- Job: the hinge pin of a rocking wheel arm on a floor robot. It is fixed to the arm and turns in a block on the frame.
- Datum: the arm's inner face; sizes run inboard from it.
- Arm: 12 mm aluminium plate with a 16 mm bore and four holes for M5 screws on a 29 mm circle, entered from the outer side.
- Block: two lined bushes of 16 mm bore. Their flanges' outer faces lie 8 mm and 60 mm from the datum, and their mouths are rounded 0.8 mm.
- The block must slide on from the inboard end and be kept there, free to turn.
- Load: 800 N across the pin and 35 N m of bending where it leaves the arm's side; swing 5° each way, dry.
- Yearly need: 200.

Fixed at one end only, the pin is most stressed at its root. A 15.96 mm journal has a section modulus of 399 mm³, so 35 N m gives 88 MPa, low for 42CrMo4. A 0.8 mm fillet eases that corner and fits the bushes' rounded mouths.

A flange 40 mm across and 8 mm thick fills the gap to the first bush and takes the four M5 threads. A spigot 8 mm long centres the pin in the arm's bore, so the screws only clamp. At the free end, a 12 mm groove takes a DIN 6799 clip and leaves 0.3 mm of end play. The groove lies beyond the bushes, where there is no bending. All diameters are turned from one bar, with a centre in the end for support, and then blackened.

CAD program (FreeCAD, mm):

```python
"""Pivot pin. Its flange lies on the arm's inner face at z = 0."""

import math
import FreeCAD as App
import Part
from FreeCAD import Vector

PIN_D, PIN_PLAY, PIN_SPIGOT, PIN_FLANGE, PIN_FLANGE_T, PIN_PCD, PIN_ROOT_R = 16, 0.04, 8, 40, 8, 29, 0.8
PIN_END_PLAY, PIN_GROOVE, PIN_GROOVE_W, PIN_TIP, PIN_CENTRE = 0.3, 12, 1.35, 3, 2.5  # groove for DIN 6799 - 12
BUSH_LIP = 1
PILLOW_L = 50
PIN_GRIP = PIN_FLANGE_T + PILLOW_L + 2 * BUSH_LIP + PIN_END_PLAY
PIN_L = PIN_GRIP + PIN_GROOVE_W + PIN_TIP
SLIP_FIT = 0.02
LEAD_IN = 0.5


def polar(centre, radius, angle):
    return centre[0] + radius * math.cos(math.radians(angle)), centre[1] + radius * math.sin(math.radians(angle))


def rims(part, *places):
    """The round edges at these (diameter, z)."""
    return [e for e in part.Edges if isinstance(e.Curve, Part.Circle) for d, z in places if abs(2 * e.Curve.Radius - d) < 0.005 and abs(e.Curve.Center.z - z) < 0.005]


PIN_BOLTS = [polar((0, 0), PIN_PCD / 2, a) for a in (45, 135, 225, 315)]


def cylinder(d, z0, z1, x=0, y=0):
    return Part.makeCylinder(d / 2, z1 - z0, Vector(x, y, z0))


journal, spigot = PIN_D - PIN_PLAY, PIN_D - SLIP_FIT
pin = cylinder(PIN_FLANGE, -PIN_FLANGE_T, 0)
pin = pin.multiFuse([cylinder(spigot, 0, PIN_SPIGOT), cylinder(journal, -PIN_L, -PIN_FLANGE_T)]).removeSplitter()
pin = pin.makeFillet(PIN_ROOT_R, rims(pin, (journal, -PIN_FLANGE_T)))
pin = pin.makeChamfer(LEAD_IN, rims(pin, (journal, -PIN_L), (spigot, PIN_SPIGOT)))

groove = (-PIN_GRIP - PIN_GROOVE_W, -PIN_GRIP)
pin = pin.cut(cylinder(PIN_FLANGE, *groove).cut(cylinder(PIN_GROOVE, *groove)))
for x, y in PIN_BOLTS:
    pin = pin.cut(cylinder(5, -PIN_FLANGE_T - 1, 1, x, y))
pin = pin.cut(Part.makeCone(PIN_CENTRE * math.tan(math.radians(30)), 0, PIN_CENTRE, Vector(0, 0, -PIN_L)))

result = pin
Part.show(result)
```
